Needed: a spacer for the balls of a thin bearing that is bent oval as it runs. A reducer has two such rows, facing each other 5.2 mm apart, so 2,000 spacers a year.

Neighbours, measured from the plane of the ball centres:
- Nineteen balls of 0.8 mm on a 7.1 mm circle, which the oval shifts by 0.085 mm in and out.
- Inner race: up to 6.57 mm across, to 0.6 mm each side.
- Outer race: down to 7.63 mm across, to 0.8 mm each side.
- Behind the outer race: a rib 7.91 mm across at its narrowest. Further in: a tube 8.03 mm across, round a cam of 6.27 mm.

The spacer goes on last, from the side that faces the other row. No other part holds it there, and it must not come off. It turns at about 870 rpm in grease.

Snap-over lips would hold the spacer on its balls, but a two-part mould would tear them off. So this is an open comb in PA6, moulded, with round-ended pockets that leave the mould straight.

Two combs stand back to back and keep each other on. Each back ring reaches 2.5 mm behind the ball centres, which leaves 0.2 mm between the pair. The fingers reach 0.3 mm past the ball centres. With all the play on one side a comb backs off by 0.275 mm, and its fingers still reach 0.025 mm past the centres. That margin is thin and has to be checked on moulded pieces.

The pockets are 0.95 mm wide, because the balls run ahead and fall behind as the oval passes. That leaves fingers 0.22 mm thick at the ball circle. The fingers lie between 6.7 and 7.5 mm and clear both races by at least 0.06 mm. The back ring widens to 6.5 by 7.75 mm, where there is more room.

The gate sits in a recess 0.6 mm deep across the back ring, so its trimmed stub cannot touch the other comb.

The part in build123d (millimetres):

```python
"""Cage. A comb cage about its ball row; the fingers reach past the balls' centres."""

from build123d import *

THICKNESS = 7.0
CAM_Z = 0.3
BALL_D = 0.8
BALLS = 19
BALL_CIRCLE = 7.1
INNER_W = 1.2
ROW_Z = CAM_Z + INNER_W / 2  # each row from its own face
CROWN_BORE = 6.7
CROWN_D = 7.5
CROWN_TIP = 0.3  # past the balls' centres
CROWN_BACK = 0.9  # behind the balls' centres
CAGE_BORE = 6.5  # the back ring, which lies between the two rows
CAGE_D = 7.75
CAGE_GAP = 0.2  # the two cages stand back to back, and keep each other on the balls
CAGE_BACK = (THICKNESS - CAGE_GAP) / 2 - ROW_Z
CAGE_TAPER = 0.2
POCKET_D = 0.95  # the balls run ahead and fall behind as the oval passes
WELL_R = (CAGE_BORE + CAGE_D) / 4  # the gate lies in a well in the back face, so that its stub clears the other cage
WELL_D = 0.9  # at its floor
WELL_MOUTH = 1.2
WELL_DEPTH = 0.6


def gate_well():
    """The recess round the cage's gate."""
    with BuildPart() as well:
        with Locations((WELL_R, 0, -CAGE_BACK)):
            Cone(WELL_MOUTH / 2, WELL_D / 2, WELL_DEPTH, align=(Align.CENTER, Align.CENTER, Align.MIN))
    return well.part


with BuildPart() as cage:
    with BuildSketch(Plane.XZ):
        Polygon((CAGE_BORE / 2, -CAGE_BACK), (CAGE_D / 2, -CAGE_BACK), (CAGE_D / 2, -CROWN_BACK - CAGE_TAPER),
                (CROWN_D / 2, -CROWN_BACK), (CROWN_D / 2, CROWN_TIP), (CROWN_BORE / 2, CROWN_TIP),
                (CROWN_BORE / 2, -CROWN_BACK), (CAGE_BORE / 2, -CROWN_BACK - CAGE_TAPER), align=None)
    revolve(axis=Axis.Z)
    # Open pockets, without the lips that would tear off in a two-part mould
    with PolarLocations(BALL_CIRCLE / 2, BALLS):
        Cylinder(POCKET_D / 2, BALL_D, align=(Align.CENTER, Align.CENTER, Align.MIN), mode=Mode.SUBTRACT)
        Sphere(POCKET_D / 2, mode=Mode.SUBTRACT)
    add(gate_well(), mode=Mode.SUBTRACT)

result = cage.part
```
